An outdoor voltage transformer has its 220 V terminals in a recess in its cast resin body. The recess needs a lid that an electrician can take off on the pole. 2,000 a year.

- Datum: middle of the recess. The opening is 92 x 44 mm.
- The lid lies in a shallow pocket 120 x 60 mm, whose rim stands 4 mm proud above and at both sides.
- Four M4 inserts in the resin at (±53, ±20).
- A foam gasket lies under it, held at 1 mm by a spacer ring round each screw.
- Rain, sun and -40 to +40 °C for ten years.
- No load except the gasket and a hand.

Against the weather a flat plate is enough, because the gasket rings set the squeeze and the resin rim sheds the rain. It is laser-cut from 1.5 mm aluminium 5052, which does not rust if the coating is scratched, then tumbled, given its earth stud and powder coated.

The plate measures 118 x 58 mm with 2 mm corners. That leaves 1 mm to the pocket on every side, room for the coating and for a moulded rim that is never quite true. On its 1 mm gasket the outer face lies 2.5 mm up, so the rim still stands 1.5 mm over it and leads rain past the edge.

Four 4.5 mm holes take the M4 screws. They are 6 mm from the short edges, outside the opening, so the screws press on gasket and resin all round.

The lid needs an earth. It is metal over 220 V terminals and its screws end in resin, so without one a wire that works loose could make it live under the electrician's hand. It therefore has an M4 x 10 aluminium weld stud in the middle of its inner face, masked from the powder, for a 1.5 mm² green-yellow lead, 150 mm long, to the earthed terminal in the recess. The transformer's designer is asked to add that lead, with a lock washer and nut for the stud. The lid can go on either way up, and in the middle the stud clears the fuse in the recess by 5 mm both ways.

The model, in CadQuery:

```python
"""VT cover."""

import cadquery as cq

CLEAR = {2.5: 3, 3: 3.4, 4: 4.5, 5: 5.5, 6: 6.6, 8: 9, 10: 11, 12: 13.5}
VT_COVER, VT_COVER_SCREWS = (118, 58, 1.5), [(s * 53, t * 20) for s in (-1, 1) for t in (-1, 1)]
EARTH_STUD, STUD_FOOT = (4, 10), (5.5, 0.6)  # weld stud M4 x 10 and its foot: diameter, length from the inner face

cover = (
    cq.Workplane("XY")
    .rect(*VT_COVER[:2])
    .extrude(VT_COVER[2])
    .edges("|Z")
    .fillet(2)
)
holes = (
    cq.Workplane("XY")
    .pushPoints(VT_COVER_SCREWS)
    .circle(CLEAR[4] / 2)
    .extrude(VT_COVER[2])
)

# The earth stud stands on the inner face, and is masked from the powder
foot = (
    cq.Workplane("XY")
    .circle(STUD_FOOT[0] / 2)
    .extrude(-STUD_FOOT[1])
)
stud = (
    cq.Workplane("XY")
    .circle(EARTH_STUD[0] / 2)
    .extrude(-EARTH_STUD[1])
)

result = cover.cut(holes).union(foot).union(stud)
```
